Thirty of these a year will hold the fins of a tube-launched aircraft, which also serve as its landing legs. With the fin hanging folded, the datum is the pivot, x outward and z up. Two bushes, 7 mm outside with 1 mm flanges, turn on a 5 mm pin between cheeks 28.7 mm apart. A torsion spring 20 mm across and 19.4 mm wide sits between them; its 12.5 mm leg points down and pushes outward at x = 10. Its other leg, 20.5 mm long, runs out at the back and bears on the base between the cheeks. The fin's root is 5 mm thick, 20 mm wide at z = -18 and 28 mm wide at z = -43, with a 3.1 mm hole at x = 4.5, z = -30. Opened by 40°, the part lands on a rubber block that meets it at x = -18, from z = 13 to 21. A landing puts 65 N upward on the foot, 411 mm down the fin. The launch tube's wall is 21 mm outward of the pivot.

Across the fin the landing force is 65 × sin 40° = 42 N. About the middle of the root, 380 mm up, it makes 16 N m. A bolt alone would pry the root against the pocket's ends, so the root is bonded on both faces. Two faces of about 24 by 25 mm carry the moment at about 2 MPa of shear.

The body is a PA12 block, 26 mm wide, 36 mm deep and 64 mm long, printed because of its closed tapered pocket and spring room. The pocket has 0.3 mm of play at its edges and 0.6 mm on one face. An M3 screw pulls the root against the other face while the glue sets.

The spring's room is 20.6 mm wide and open at the back. Its leg bears on an outer wall 8 mm thick, and a ledge at z = 8.5 keeps the spring wound until the pin is in. Above that the block is solid where it meets the rubber.

The model, in CadQuery:

```python
"""Fin socket. The blade's root is bonded in on both faces, which take the landing at about 2 MPa of shear, and bolted against the +y wall."""

import math

import cadquery as cq

CLEAR = {2: 2.4, 2.5: 2.9, 3: 3.4, 4: 4.1}  # clearance holes by screw size; this part uses M3
NUT_AF = {3: 5.5, 4: 7, 5: 8}
LEAD_IN = 0.4  # on bores, forks and pockets
PRINT_PLAY = 0.3  # a side, wherever a printed pocket takes another piece
LENGTH = 790
NOSE_L = 141
PLATE_T = 4
BAYS = [24, 74, 58, 50, 24]  # gaps between the plates of the aircraft's frame, from the nose down
SOCKET_W = 26
FORK_W = 20
BUSH_D = 7
WIRE_D = 2
COIL_R = 9
MOVING_LEG = 12.5
FIN_BLOCK_HALF, FIN_BLOCK_TOP, FIN_BLOCK_END, FIN_BLOCK_CHAMFER = 18, 21, -43, 5
SPRING_ROOM_R, SPRING_LEDGE = 11, 8.5
BLADE_L = 360
ROOT_T = 5
ROOT_W = 28
ROOT_END_W = 20
FIN_ROOT = -18
FIN_SCREW_X = 4.5
HEAD_WAY_D = 6
BLADE_NUT_Y = 5
FOOT_L = 44
FOOT_POCKET = 23
FIN_L = LENGTH - NOSE_L - 5 * PLATE_T - sum(BAYS) + BAYS[-1] / 2  # pivot to the end of the foot
FOOT_Z = FOOT_L - FIN_L  # the foot's top
BLADE_TIP = FOOT_Z - FOOT_POCKET
FIN_SCREW_Z = BLADE_TIP + BLADE_L


def mouths(part, diameter, width):
    """The edges where a bore along y leaves the two outer faces."""
    return part.edges("%CIRCLE").filter(
        lambda e: abs(2 * e.radius() - diameter) < 0.01 and abs(2 * abs(e.Center().y) - width) < 0.01
    )


def root_outline(play):
    """The blade's root, as it lies in the socket."""
    return (
        cq.Workplane("XZ", origin=(0, ROOT_T / 2, 0))
        .polyline([
            (-ROOT_END_W / 2 - play, FIN_ROOT),
            (-ROOT_W / 2 - play, FIN_BLOCK_END),
            (ROOT_W / 2 + play, FIN_BLOCK_END),
            (ROOT_END_W / 2 + play, FIN_ROOT),
        ])
        .close()
    )


def blade_fixing(z, head_y, nut_y):
    """What a holder loses for its screw: the head's way in from -y, the shank's hole and the nut's pocket."""
    head = cq.Workplane("XZ", origin=(FIN_SCREW_X, head_y, z)).circle(HEAD_WAY_D / 2).extrude(SOCKET_W)
    shank = cq.Workplane("XZ", origin=(FIN_SCREW_X, head_y, z)).circle(CLEAR[3] / 2).extrude(-SOCKET_W)
    nut = (
        cq.Workplane("XZ", origin=(FIN_SCREW_X, nut_y, z))
        .polygon(6, 2 * (NUT_AF[3] / 2 + 0.15) / math.cos(math.pi / 6))
        .extrude(-SOCKET_W)
    )
    return head.union(shank).union(nut)


seat, low = COIL_R + WIRE_D / 2, -MOVING_LEG - 3
pocket = root_outline(PRINT_PLAY).extrude(ROOT_T + 2 * PRINT_PLAY)
fixing = blade_fixing(FIN_SCREW_Z, 0, BLADE_NUT_Y)

part = (
    cq.Workplane("XZ")
    .polyline([
        (-FIN_BLOCK_HALF, FIN_BLOCK_END),
        (FIN_BLOCK_HALF, FIN_BLOCK_END),
        (FIN_BLOCK_HALF, FIN_BLOCK_TOP - FIN_BLOCK_CHAMFER),
        (FIN_BLOCK_HALF - FIN_BLOCK_CHAMFER, FIN_BLOCK_TOP),
        (-FIN_BLOCK_HALF, FIN_BLOCK_TOP),
    ])
    .close()
    .moveTo(0, 0)
    .circle(BUSH_D / 2)
    .extrude(SOCKET_W / 2, both=True)
    .edges("|Z")
    .fillet(1)
)
part = mouths(part, BUSH_D, SOCKET_W).chamfer(LEAD_IN)

# the spring's room: its moving leg bears on the outer wall, and the ledge keeps it wound until the fin is pinned
room = (
    cq.Workplane("XZ")
    .circle(SPRING_ROOM_R)
    .extrude(FORK_W / 2 + PRINT_PLAY, both=True)
    .polyline([
        (-FIN_BLOCK_HALF, SPRING_LEDGE),
        (-FIN_BLOCK_HALF, low),
        (seat, low),
        (seat, 0),
        (0, SPRING_LEDGE),
    ])
    .close()
    .extrude(FORK_W / 2 + PRINT_PLAY, both=True)
)

pocket_mouth = cq.selectors.BoxSelector(
    (-ROOT_W / 2 - 1, -ROOT_T, FIN_BLOCK_END - 1),
    (ROOT_W / 2 + 1, ROOT_T, FIN_BLOCK_END + 1),
    boundingbox=True,
)
result = (
    part.cut(room)
    .cut(pocket)
    .faces("<Z")
    .edges(pocket_mouth)
    .chamfer(LEAD_IN)
    .cut(fixing)
)
```
